This is the rear shell of a child's handheld controller; it holds two AAA cells, bears the circuit board when keys are pressed, and must survive a 900 mm drop. Positions are x from the midline and y from the lower edge, depths from the joint with the front shell, whose outline is 120 x 77 mm: front bosses 4.8 mm across end 2 mm deep at (±17.5, 64) and (±41, 20.5) for 2.3 x 8 mm screws, the board's rear face lies 1.4 mm deep, and keys press at (±32.5, 62), (-20, 42) and (26 ± 7.5, 42). The cells lie across at y = 36 between 0.4 mm contacts 9 mm high, one with a spring 4.3 mm long at each cell; their door, 58.8 x 25.8 x 1.5 mm, hooks in on the right and takes an M2.5 screw and nut at (-31.5, 36), in an ear 8 mm across and 3.5 mm thick with a 0.5 mm washer behind it. A tube on the front shell ends 10.8 mm deep, behind the nut. The two contacts on the left have tails 2.4 mm wide that rise through the bay's roof and end 1.8 mm deep. In the top edge an infrared window, 47.2 mm wide, reaches 5 mm behind the joint. The shell may be 23 mm deep, and 200,000 are made yearly.

The cells set the depth. From the outside come the door, 1.5 mm, the cells' room, 11 mm, and a roof, 1.2 mm. At 19 mm deep that leaves 3.9 mm under the board for leads. The outer edge is rounded by 7 mm for the palm.

ABS with a 1.3 mm wall suits drops and moulds in one piece with the bay. The contacts stand 48.6 mm apart, for a cell and its fitted spring, in slots open toward the door. Keepers ahead of them stop a reversed cell's flat end from touching.

Four screw wells run in from the back and end at the front's bosses, with a low rim round each boss to line the shells up. Crossed ribs rise to 0.1 mm short of the board behind or close to all five points where keys press, so a hard thumb doesn't bend it there. The point at (33.5, 42) needs a rib of its own, at (35, 42), as the next one is 13 mm away and the board overhangs there. This rib stands 1.5 mm outward of the point to clear the door's hook. The nut is pressed into a hexagon of 4.92 mm from inside, where the screw pulls it against its seat. A nut at its lower limit, 4.82 mm, is loose there, so the front's tube, 0.7 mm behind it, keeps it in.

The model, in CadQuery:

```python
"""Controller back.

Z = 0 is the joint and Z points to the front shell, so depths are negative; the cell bay is drawn from the door's outside.
"""

import math
import cadquery as cq

WALL = 1.5
RIB = 1.2
DRAFT = 1
LEAST_DRAFT = 0.6
SLIP = 0.1
KNURL_GRIP = 0.04  # interference a side on the nut's flats
CLEAR_D = 2.7
BOSS_D = 4.8
WELL_D = 5.2
DOOR_SCREW_D = 2.5
NUT_FLATS = 5
NUT_H = 2
WASHER_T = 0.5
FAR = 200  # reach of trimming bodies
SPIGOT = 1
CELLS, PITCH, ROOM, CELL_L = 2, 11.8, 11, 44.3
DOOR, LAP, EAR, EAR_D = WALL, 3.5, (-31.5, 0), 8
TAB_X, TAB_WIDTH, TAB_THICK, TAB_HOOK = 6, 7, RIB, 1.8
KEEPER = 0.45
CONTACT = 9
CONTACT_T = 0.4
TAIL_W = 2.4
BARB_BITE = 0.15
SPRING_FITTED = 4.3
DOOR_GAP, EAR_BOSS_D, EAR_SINK, EAR_BLEND = 0.2, 8, 2.3, 2
EAR_SEAT_Z = EAR_SINK + RIB + WASHER_T
NUT_Z = EAR_SEAT_Z + WALL
PAD_BACK = 19
PAD_BACK_WALL = 1.3
PAD = [(0, 17.7), (13.2, 17.2), (26.2, 13.4), (37, 4.3), (48.3, 0), (58.1, 6), (60.2, 17), (56.7, 42.5), (49.8, 64), (42.8, 74), (32.5, 77), (24, 75.9), (13, 72.9), (0, 71.6)]
PAD_EDGE = (3.5, 7)
PAD_SCREWS, PAD_SCREW_Z, PAD_BAY_Y = [(17.5, 64), (-17.5, 64), (41, 20.5), (-41, 20.5)], -2, 36
PAD_PORTS, PAD_PORT = [(37.5, 47), (37.5, 41)], 3
WINDOW, WINDOW_FOOT, WINDOW_HALF = [(23.6, 75.3), (19, 77.4), (13, 80.4), (6.5, 81.7), (0, 82)], 68, 5
PAD_BOARD_Z = -1.4
PAD_BOARD_RESTS = [(32.5, 62), (21, 37.5)]
PAD_OUTER_REST = (35, 42)  # on the right only, behind the key at (33.5, 42) and clear of the door's hook


def tan(degrees):
    return math.tan(math.radians(degrees))


def polar(radius, degrees, about=(0, 0)):
    return about[0] + radius * math.cos(math.radians(degrees)), about[1] + radius * math.sin(math.radians(degrees))


def flipped(points):
    return [(-x, y) for x, y in reversed(points)]


def both(half):
    """A whole outline from its right half."""
    return [*half, *(p for p in flipped(half) if p[0])]


def oblong(at, width, height):
    return [(at[0] + u * width / 2, at[1] + v * height / 2) for u, v in ((-1, -1), (1, -1), (1, 1), (-1, 1))]


def beside(before, point, after, by):
    """A corner of a line, moved to the line's left."""
    a = (cq.Vector(*point) - cq.Vector(*before)).normalized()
    b = (cq.Vector(*after) - cq.Vector(*point)).normalized()
    way = (a + b) * (by / (1 + a.dot(b)))
    return point[0] - way.y, point[1] + way.x


def inset(points, by):
    following = [*points[1:], points[0]]
    turn = math.copysign(1, sum(a[0] * b[1] - a[1] * b[0] for a, b in zip(points, following)))
    return [beside(a, p, b, by * turn) for a, p, b in zip([points[-1], *points], points, following)]


def curve(points, z, like):
    """A smooth closed line; curves that are lofted together take their spacing from one outline."""
    steps = [math.dist(a, b) for a, b in zip(like, [*like[1:], like[0]])]
    spline = cq.Edge.makeSpline(
        [cq.Vector(x, y, z) for x, y in points],
        periodic=True,
        parameters=[sum(steps[:k]) for k in range(len(steps) + 1)],
    )
    return cq.Wire.assembleEdges([spline])


def prism(points, z0, z1, draft=DRAFT):
    """An outline at z0, drawn to z1 with its draft."""
    base = cq.Workplane("XY", origin=(0, 0, z0)).polyline(points).close()
    if not draft:
        return base.extrude(z1 - z0)
    end = inset(points, abs(z1 - z0) * tan(draft))
    return base.workplane(offset=z1 - z0).polyline(end).close().loft(ruled=True)


def post(at, d, z0, z1, draft=DRAFT):
    """A round post or core pin, d across at z0."""
    length, foot, way = abs(z1 - z0), cq.Vector(*at, z0), cq.Vector(0, 0, z1 - z0)
    if draft:
        return cq.Workplane(obj=cq.Solid.makeCone(d / 2, d / 2 - length * tan(draft), length, foot, way))
    return cq.Workplane(obj=cq.Solid.makeCylinder(d / 2, length, foot, way))


def through(points, y0, y1):
    """An outline in X and Z, drawn along Y."""
    return cq.Workplane("XZ", origin=(0, y1, 0)).polyline(points).close().extrude(y1 - y0)


# half the length between the contacts, half the room's width, and the height of the cells' axes over the door's outside
BAY_LENGTH, BAY_HALF, BAY_AXIS = (CELL_L + SPRING_FITTED) / 2, (PITCH * (CELLS - 1) + ROOM) / 2, DOOR + ROOM / 2
CELL_ROWS = [PITCH * (k - (CELLS - 1) / 2) for k in range(CELLS)]
DOOR_END, DOOR_SIDE = BAY_LENGTH + CONTACT_T + RIB + LAP, BAY_HALF + WALL


def bay_vault(wall, end):
    """The room of the cells grown by wall, its roof rounded over the outer cells."""
    r, y, foot = ROOM / 2 + wall, CELL_ROWS[-1], BAY_HALF + wall + BAY_AXIS * tan(DRAFT)
    corner, middle = polar(r, DRAFT, (y, BAY_AXIS)), polar(r, 45, (y, BAY_AXIS))
    vault = (
        cq.Workplane("YZ", origin=(-FAR, 0, 0))
        .moveTo(-foot, 0)
        .lineTo(foot, 0)
        .lineTo(*corner)
        .threePointArc(middle, (y, BAY_AXIS + r))
        .lineTo(-y, BAY_AXIS + r)
        .threePointArc((-middle[0], middle[1]), (-corner[0], corner[1]))
        .close()
        .extrude(2 * FAR)
    )
    return vault.intersect(prism(oblong((0, 0), 2 * end, FAR), 0, 2 * ROOM, LEAST_DRAFT))


def door_plate(grow, height):
    """The door's outline with its screw ear, drawn up from the outside."""
    (x, y), r = EAR, EAR_D / 2 + grow
    end, side = DOOR_END + grow, DOOR_SIDE + grow
    ear = cq.Workplane("XY", origin=(x / 2, y, 0)).slot2D(abs(x) + 2 * r, 2 * r).extrude(height)
    return (
        cq.Workplane("XY")
        .rect(2 * end, 2 * side)
        .extrude(height)
        .edges("|Z")
        .fillet(1.5 + grow)
        .union(ear)
        .edges("|Z")
        .edges(cq.selectors.BoxSelector((-end - 0.1, -r - 0.1, -1), (-end + 0.1, r + 0.1, height + 1)))
        .fillet(EAR_BLEND - grow)
    )


def contact_places():
    """Side, middle and width of each contact: an end contact at each end of the chain of cells, and links between."""
    links = [((-1) ** k, (a + b) / 2, PITCH + CONTACT) for k, (a, b) in enumerate(zip(CELL_ROWS, CELL_ROWS[1:]))]
    return [(-1, CELL_ROWS[0], CONTACT), *links, ((-1) ** (CELLS - 1), CELL_ROWS[-1], CONTACT)]


def hexagon(at, flats):
    return [polar(flats / math.sqrt(3), a, at) for a in range(0, 360, 60)]


def cell_bay(body):
    """A cell bay in a floor: vault, door seat, slots for the contacts, and a boss with the door's nut behind its floor."""
    nut_top = NUT_Z + NUT_H
    body = (
        body.union(bay_vault(RIB, BAY_LENGTH + CONTACT_T + RIB + 0.3))
        .union(door_plate(WALL, DOOR + WALL))
        .union(post(EAR, EAR_BOSS_D + 2 * (DOOR_GAP + RIB), WALL, NUT_Z))
        .union(post(EAR, EAR_BOSS_D + 0.4, NUT_Z, nut_top + 0.4))
        .cut(door_plate(DOOR_GAP, DOOR))
        .cut(bay_vault(0, BAY_LENGTH - KEEPER))
    )
    for a, b in zip(CELL_ROWS, CELL_ROWS[1:]):
        body = body.union(prism(oblong((0, (a + b) / 2), CELL_L - 8, 1), BAY_AXIS + 2, DOOR + ROOM + RIB / 2, -DRAFT))

    for side, y, width in contact_places():
        top, back = BAY_AXIS + CONTACT / 2, CONTACT_T + SLIP / 2
        open_by = top * tan(LEAST_DRAFT)
        slot = [(side * (BAY_LENGTH + x), z) for x, z in ((-open_by, 0), (back + open_by, 0), (back, top), (0, top))]
        body = body.cut(through(slot, y - width / 2 + BARB_BITE, y + width / 2 - BARB_BITE))
        body = body.cut(prism(oblong((side * (BAY_LENGTH - 0.85), y), 2.3, width - 1.8), 0, top, LEAST_DRAFT))
        if width == CONTACT:
            body = body.cut(prism(oblong((side * (BAY_LENGTH + CONTACT_T - 0.85), y), 1.9, TAIL_W + 0.7), top, 2 * ROOM, LEAST_DRAFT))

    # ways and pockets of the two tabs, on the edge opposite the screw
    reach = RIB + TAB_HOOK + 0.6
    for y in (TAB_X, -TAB_X):
        body = body.cut(prism(oblong((DOOR_END - reach / 2, y), reach, TAB_WIDTH + 1), 0, DOOR + TAB_THICK + 0.3, 0))
        body = body.cut(prism(oblong((DOOR_END + TAB_HOOK / 2 + 0.3, y), TAB_HOOK + 0.8, TAB_WIDTH + 1), DOOR - SLIP, DOOR + 2 * WALL, 0))

    flats = NUT_FLATS - 2 * KNURL_GRIP
    return (
        body.cut(post(EAR, EAR_BOSS_D + 2 * DOOR_GAP, DOOR, EAR_SEAT_Z))
        .cut(post(EAR, DOOR_SCREW_D + 0.4, 0, NUT_Z, 0))
        .cut(prism(hexagon(EAR, flats), NUT_Z, nut_top, 0))
        .cut(prism(hexagon(EAR, flats), nut_top, nut_top + 0.4, -30))
    )


def pad_body(height, edge, wall=0):
    """One shell of the controller, from the seam to its face, with a rounded edge."""
    outline, top, r = both(PAD), height - wall, edge - wall
    knee = wall + (top - r) * tan(1.5 * DRAFT)
    body = cq.Solid.makeLoft([curve(inset(outline, wall), 0, outline), curve(inset(outline, knee), top - r, outline)], True)
    rounding = cq.Solid.makeLoft([curve(inset(outline, knee + r - polar(r, a)[0] + a / 900), top - r + polar(r, a)[1], outline) for a in (0, 22, 44, 66, 88)])
    return cq.Workplane(obj=body).union(cq.Workplane(obj=rounding))


def back_body(wall=0):
    return pad_body(PAD_BACK, PAD_EDGE[1], wall).rotate((0, 0, 0), (0, 1, 0), 180)


def window_notch():
    x, z = WINDOW[0][0] + SLIP, WINDOW_HALF + SLIP
    return through(both([(x, -z), (x + z * tan(3), 0), (x, z)]), WINDOW_FOOT, FAR)


floor = PAD_BACK_WALL - PAD_BACK
shell = back_body().cut(back_body(PAD_BACK_WALL)).cut(window_notch())

# crossed ribs bear the board behind the keys
for at in [*both(PAD_BOARD_RESTS), PAD_OUTER_REST]:
    for size in ((4, 0.9), (0.9, 4)):
        shell = shell.union(prism(oblong(at, *size), PAD_BOARD_Z - SLIP, floor - 0.5, -LEAST_DRAFT))

shell = cell_bay(shell.translate((0, -PAD_BAY_Y, PAD_BACK))).translate((0, PAD_BAY_Y, -PAD_BACK))

# each screw has a tube from the outside, whose floor takes the screw's head
mouth = -PAD_BACK - 1
within = back_body(WALL / 2)
for at in PAD_SCREWS:
    shell = (
        shell.union(post(at, WELL_D + 2 * RIB, PAD_SCREW_Z, mouth, -LEAST_DRAFT).intersect(within))
        .cut(post(at, WELL_D, PAD_SCREW_Z - WALL, mouth, -LEAST_DRAFT))
        .cut(post(at, CLEAR_D, PAD_SCREW_Z, mouth, 0))
        .union(post(at, WELL_D + 2 * RIB, PAD_SCREW_Z, PAD_SCREW_Z + SPIGOT))
        .cut(post(at, BOSS_D + 2 * SLIP, PAD_SCREW_Z, PAD_SCREW_Z + SPIGOT, -10))
    )

for at in PAD_PORTS:
    shell = shell.cut(prism(oblong(at, PAD_PORT, PAD_PORT), -PAD_BACK, floor - 1, 0))

result = shell
```
